Two of these members tie together the side rails of a survey catamaran's bridge, which carries the electronics between the hulls.

- The rails are aluminium, parallel, with inner faces 218 mm apart. They are 50 mm deep, and their tops are flush with the underside of a 3 mm aluminium platform.
- Datum: the platform's forward edge. The members cross at 100 and 360 mm aft of it. The platform has a window from 132 to 328 mm, which must stay clear.
- In waves at 3 g, each member carries about 40 N·m of vertical bending.
- If one hull grounds, a 2.3 kN blow twists the whole frame for about 16 ms. This member's share is not known.
- The finished frame is coated, and lives in spray and salt water.
- 40 a year.

The member has to resist bending and an uncertain twist, which calls for a closed section. Box tube of 6063 welds directly to the aluminium rails and platform, and needs only two square saw cuts to 218 mm.

I take 20 × 40 mm with a 2 mm wall, standing on its narrow side. Its section modulus is about 2,200 mm³, so 40 N·m gives 18 MPa. Welding softens this alloy to a yield of roughly 65 MPa near the joints, so the wave load leaves a wide margin for the grounding twist, which is still to be tested.

The 40 mm depth leaves 10 mm of the rail's face below the tube for the weld. At 20 mm wide, it stays 22 mm clear of the window.

Once welded at both ends the tube is closed. A 4 mm hole in the lower wall, 40 mm from one end, lets hot air out during welding and water out afterwards.

The part in FreeCAD (millimetres):

```python
"""Cross tube, drawn in its own frame: z runs along it from its starboard end, +y is up and +x is aft."""

import FreeCAD as App
import Part
from FreeCAD import Vector

BEND_X = 129
TUBE_WALL, TUBE_R, BEAM, SIDE_RAIL = 2, 2, (20, 40), (20, 50)  # the rail is deep enough for the whole mitre of a leg
RAIL_X = BEND_X - SIDE_RAIL[0] / 2
VENT_HOLE, VENT_AT = 4, 40 / 10 if False else 4
VENT_AT = 40

w, h = BEAM
length = 2 * (RAIL_X - SIDE_RAIL[0] / 2)

piece = Part.makeBox(w, h, length, Vector(-w / 2, -h / 2, 0))
piece = piece.makeFillet(TUBE_R, [e for e in piece.Edges if e.BoundBox.ZLength > length / 2])
inner_w, inner_h = w - 2 * TUBE_WALL, h - 2 * TUBE_WALL
piece = piece.cut(Part.makeBox(inner_w, inner_h, length + 2, Vector(-inner_w / 2, -inner_h / 2, -1)))

# a closed tube has a hole near its end, to vent the weld and to drain it
piece = piece.cut(Part.makeCylinder(VENT_HOLE / 2, h, Vector(0, 0, length - VENT_AT), Vector(0, -1, 0)))

result = piece
Part.show(result)
```
